A robotic mower's battery is held down by a metal strap, and this piece fills the gap between them so that the pack neither rattles nor gets scratched. The pack's flat top is 135 mm long across the mower; the strap crosses it lengthwise, 20 mm wide, with 140 mm between its two legs. The gap is 2.1 mm, give or take 0.5 mm for the pack's height. In a jolt the pack presses up with 56 N. It stays dry inside the housing, at -10 to 50 °C, and must stay on the strap when the battery is changed. The maker needs 2,000 a year.

The gap can vary from 1.6 to 2.6 mm, so the piece has to be soft and thicker than the widest gap. Foam 3 mm thick is squeezed by 30% at the nominal gap, by 13% at the widest and by 47% at the narrowest, so it always touches both sides.

It is as wide as the strap, 20 mm, and 120 mm long. That leaves 10 mm to each leg and keeps it clear of the strap's bends. The jolt of 56 N over 2,400 mm² is 23 kPa, a light load for foam.

A steel-rule die cuts the outline from sheet in one stroke, and such a die is cheap enough for 2,000 a year. The corners have a 2 mm radius, so they don't peel as a sharp corner would. The pad is glued to the strap and comes off with it.

CAD program (OpenSCAD, mm):

```openscad
// Battery pad.

$fn = 96;

STRAP_W = 20;
PAD_SIZE = [STRAP_W, 120];
PAD_R = 2;
PAD_H = 3;

module rounded(size, radius) {
    offset(r = radius)
        square([size[0] - 2 * radius, size[1] - 2 * radius], center = true);
}

linear_extrude(height = PAD_H)
    rounded(PAD_SIZE, PAD_R);
```
